This is the turning half of a robot arm's wrist. A toothed belt drives it, and it keeps the hanging neck plumb.

Positions run along the axis from the neck bracket's mounting face, positive toward the arm:
- bracket: bore 44.02 mm, 6.4 mm deep; six M5 screws on a 56 mm circle and a 4 mm dowel between two of them;
- spindle: 25 mm journal that clamps its bearings between -6.3 and 36.2; a 48 mm flange starts at 39.2;
- arm's cap: a wall from 9.7 to 11.7 with a slot 46 mm wide; beyond it, 37 mm of radius is free;
- belt: HTD 5M, 9 mm wide, centred at 31.2; 40 teeth here;
- belt torque under 2 N m; 100 N sideways on the neck, 85 mm below the axis;
- 60 a year.

Bearings go as far apart as the spindle allows. A double-row ball bearing, 25 x 37 x 10, sits in the pilot end and takes thrust. A needle bearing, 25 x 37 x 16, sits under the belt. Their middles are 29.5 mm apart, so the push of 8.5 N m puts only 290 N on each. A 34.5 mm land between the seats stops both outer rings.

The flange is 66 mm across and 8.7 mm thick, which leaves 1 mm to the cap's wall and gives the M5 threads their depth. A 44 mm barrel passes the slot with 1 mm a side.

I cut the 40 belt teeth straight into the far end, 62.5 mm across and 11 mm wide, instead of fitting a separate pulley. It needs no key, and bearing seats and teeth share one axis.

It is turned from 7075 from both ends, with holes and teeth milled. Hard anodising protects the teeth from the belt.

The model, in FreeCAD:

```python
"""Wrist sleeve. z runs toward the arm; the bracket's mounting face lies at z = -5.7."""

import math
import FreeCAD as App
import Part
from FreeCAD import Vector

BREAK = 0.4  # chamfer on turned corners
REAMED = 0.15  # what a drill leaves for the reamer
DOWEL, DOWEL_DEEP = 4, 4.3
TIGHT = 0.02  # how much narrower a hole is for a pressed pin or an outer ring (N7)
SLOPE = 10
BELT_PITCH = 5
BELT_LAND = 0.57
ROOT_Z = 5.7
WRIST_TEETH = (20, 40)
ELBOW_BEARING = (25, 37, 10)
ELBOW_SEATS = (-12, 14.5)
SLEEVE_PCD = 56
SLEEVE_D = 44
WRIST_END = 30.5
ROOT_DOWEL = 90
ELBOW_TURN = 180 + 2 * SLOPE  # turns the screws and the dowel to meet the bracket's holes
SLEEVE_FOOT = [(SLEEVE_D, -ROOT_Z), (66, 3)]
WRIST_BORE = [(37 - TIGHT, ELBOW_SEATS[0] + ELBOW_BEARING[2]), (34.5, ELBOW_SEATS[1])]
NEEDLE_SEAT = 37 - 2 * TIGHT  # R6, for a drawn cup in aluminium
WRIST_PULLEY_D = [teeth * BELT_PITCH / math.pi - 2 * BELT_LAND for teeth in WRIST_TEETH]
OUTSIDE = SLEEVE_FOOT + [(SLEEVE_D, 19.5), (WRIST_PULLEY_D[1], WRIST_END)]
INSIDE = WRIST_BORE + [(NEEDLE_SEAT, WRIST_END)]


def polar(r, degrees):
    return r * math.cos(math.radians(degrees)), r * math.sin(math.radians(degrees))


def circle_of(pcd, count, z, start=0):
    """Places on a pitch circle."""
    return [Vector(*polar(pcd / 2, start + 360 * k / count), z) for k in range(count)]


def revolved(points):
    profile = Part.makePolygon([Vector(r, 0, z) for r, z in points + points[:1]])
    return Part.Face(profile).revolve(Vector(0, 0, 0), Vector(0, 0, 1), 360)


def contour(start, steps, outward):
    """The (r, z) line of the outside (outward 1) or the bore (-1) of a round piece, with its corners broken."""
    points, z = [], start
    for k, (d, end) in enumerate(steps):
        for at, other, way in ((z, k - 1, 1), (end, k + 1, -1)):
            is_end = not 0 <= other < len(steps)
            if is_end or (d - steps[other][0]) * outward > 0:
                corner = [(d / 2 - BREAK * outward, at), (d / 2, at + BREAK * way)]
            else:
                corner = [(d / 2, at)]
            points += corner[::way]
        z = end
    return points


def turned(start, outside, inside):
    return revolved(contour(start, outside, 1) + contour(start, inside, -1)[::-1])


def blind(d, depth):
    """A reamed hole, with its drill's point."""
    r = (round(d, 1) - REAMED) / 2
    return revolved([(0, 0), (d / 2, 0), (d / 2, depth), (r, depth), (r, depth + 1), (0, depth + 1 + 0.6 * r)])


def sleeve(start, outside, inside):
    flange = ROOT_Z + outside[1][1]
    holes = [Part.makeCylinder(5 / 2, flange, at) for at in circle_of(SLEEVE_PCD, 6, -ROOT_Z, ELBOW_TURN)]
    dowel_at = circle_of(SLEEVE_PCD, 1, -ROOT_Z, ELBOW_TURN - ROOT_DOWEL)[0]
    holes.append(blind(DOWEL - TIGHT, DOWEL_DEEP).translated(dowel_at))
    return turned(start, outside, inside).cut(holes)


def tooth_gaps(floor, seat_r, flank, teeth, start, end):
    """Tooth gaps, one of them on +y: a round seat at the radius floor, and straight flanks that open by an angle a side."""
    centre, (dx, dy) = floor + seat_r, polar(1, flank)
    x, y = centre - seat_r * dy, seat_r * dx
    foot, other_foot = Vector(x, y, start), Vector(x, -y, start)
    seat = Part.Arc(foot, Vector(floor, 0, start), other_foot).toShape()
    flanks = Part.makePolygon([
        foot,
        Vector(x + 6 * dx, y + 6 * dy, start),
        Vector(x + 6 * dx, -y - 6 * dy, start),
        other_foot,
    ])
    gap = Part.Face(Part.Wire([seat] + flanks.Edges)).extrude(Vector(0, 0, end - start))
    return [gap.rotated(Vector(0, 0, 0), Vector(0, 0, 1), 90 + 360 * k / teeth) for k in range(teeth)]


def pulley_gaps(teeth):
    return teeth * BELT_PITCH / math.pi / 2 - BELT_LAND - 2.16, 1.55, 6, teeth  # HTD 5M


body = sleeve(ELBOW_SEATS[0], OUTSIDE, INSIDE)
result = body.cut(tooth_gaps(*pulley_gaps(WRIST_TEETH[1]), *[end for _, end in OUTSIDE[-2:]]))
Part.show(result)
```
